Needed: 1,000 a year of a shelf that holds the motor swinging an analyzer's arm. Datum: the arm's post axis at x 0, y 0; the motor's mounting face at z 0, z up.

- The shelf spans two upright plates with inner faces at y ±23, covering x 62 to 144. Their 3.4 mm holes are at x 68 and 138, z 3.
- A NEMA 17 motor hangs below, shaft up: pilot 22, M3 threads on a 31 mm square. Its axis lies at x 109.7 or 109.9, depending on the arm, and must move to tension the belt.
- A fixed 6 mm rod at x 54 ends at z 6 and needs holding there.
- A lift carriage, 25 wide and reaching x 61, rises to z 0 and must be stopped there. Peak force 50 N.
- A lead screw and screw heads occupy x up to 38.
- The belt, 6 wide, pulls 65 N at z 17; the hub of its motor pulley, 14 across, starts at z 5.5.
- Dry, indoor air.

One plate does four jobs here: it ties the upright plates together, carries the motor, steadies the rod and stops the carriage. I mill it from 6 mm aluminium. That thickness ends flush with the rod and leaves 1.5 mm on either side of M3 threads in the edges, so no brackets are needed.

The motor's holes are slots with 4 mm of travel, centred at x 110. One shelf therefore suits both arms and still leaves about 2 mm each way for tensioning. The pilot's slot is 22.6 wide.

Toward the post the plate narrows to a lug that ends at x 47, 9 mm clear of the lead screw. Its 6.1 mm hole takes the rod, and its underside is the carriage's upper stop. Beside that hole 20.7 mm of width remain; with the stop force at the lug's tip, 7 mm away, the stress is 50 × 7 / 124 mm³ = 2.8 MPa.

CAD program (CadQuery, mm):

```python
"""Motor shelf. Its lug holds the lift rod below the belt, and is the carriage's upper stop.

The motor's mounting face, z 0 in the brief, lies at z 214 here.
"""

import math
import cadquery as cq

PITCH = {2: 0.4, 3: 0.5, 4: 0.7, 6: 1, 8: 1.25, 10: 1, 12: 1}  # M10 and M12 are fine threads
TAP_DRILL = {2: 1.6, 3: 2.5, 4: 3.3, 6: 5, 8: 6.8, 12: 11}
CLEAR = {3: 3.4, 4: 4.5, 6: 6.6}


def corners(dx, dy, about=(0, 0)):
    return [(about[0] + i * dx, about[1] + j * dy) for i in (-1, 1) for j in (-1, 1)]


BELT_PITCH = 3


def belt_span(length, teeth, pinion):
    """Centre distance of a stock timing belt."""
    rest, step = length - BELT_PITCH * (teeth + pinion) / 2, BELT_PITCH * (teeth - pinion) / math.pi
    return round((rest + math.sqrt(rest**2 - 2 * step**2)) / 4, 1)


PLATE_T = 6
NEMA17 = (42.3, 31, 22, 5, 3)
FRAME_X = (62, 144)
FRAME_Y = 23
FRAME_SCREW_X = (68, 138)
MOTOR_SHELF_Z = 214  # underside
SWING_TEETH, PROBE_PINION, STIRRER_PINION = 48, 12, 16
PROBE_SPAN, STIRRER_SPAN = belt_span(312, SWING_TEETH, PROBE_PINION), belt_span(318, SWING_TEETH, STIRRER_PINION)
SWING_MOTOR_X = round((PROBE_SPAN + STIRRER_SPAN) / 2)
ROD_D = 6
GUIDE_X = 54


def tap(plane, points, m, depth):
    """A blind thread, with its tap drill two pitches deeper."""
    thread = cq.Workplane(plane).pushPoints(points).circle(m / 2).extrude(depth)
    drill = cq.Workplane(plane).pushPoints(points).circle(TAP_DRILL[m] / 2).extrude(depth + 2 * PITCH[m])
    return thread.union(drill)


def motor_screws(frame, at):
    return corners(frame[1] / 2, frame[1] / 2, at)


x0, x1 = FRAME_X
half = [(GUIDE_X - 7, 5), (x0, FRAME_Y), (x1, FRAME_Y)]
motor_at = (SWING_MOTOR_X, 0)
pilot_d = NEMA17[2] + 0.6
screw_d = CLEAR[NEMA17[4]]

# Slots let the motor slide to tension its belt.
shelf = (
    cq.Workplane("XY", origin=(0, 0, MOTOR_SHELF_Z))
    .polyline([(x, -y) for x, y in half] + half[::-1])
    .close()
    .pushPoints([(GUIDE_X, 0)])
    .circle((ROD_D + 0.1) / 2)
    .pushPoints([motor_at])
    .slot2D(4 + pilot_d, pilot_d)
    .pushPoints(motor_screws(NEMA17, motor_at))
    .slot2D(4 + screw_d, screw_d)
    .extrude(PLATE_T)
)

for s in (-1, 1):
    side = cq.Plane(origin=(0, s * FRAME_Y, MOTOR_SHELF_Z + PLATE_T / 2), xDir=(1, 0, 0), normal=(0, -s, 0))
    shelf = shelf.cut(tap(side, [(x, 0) for x in FRAME_SCREW_X], 3, 6))

result = shelf
```
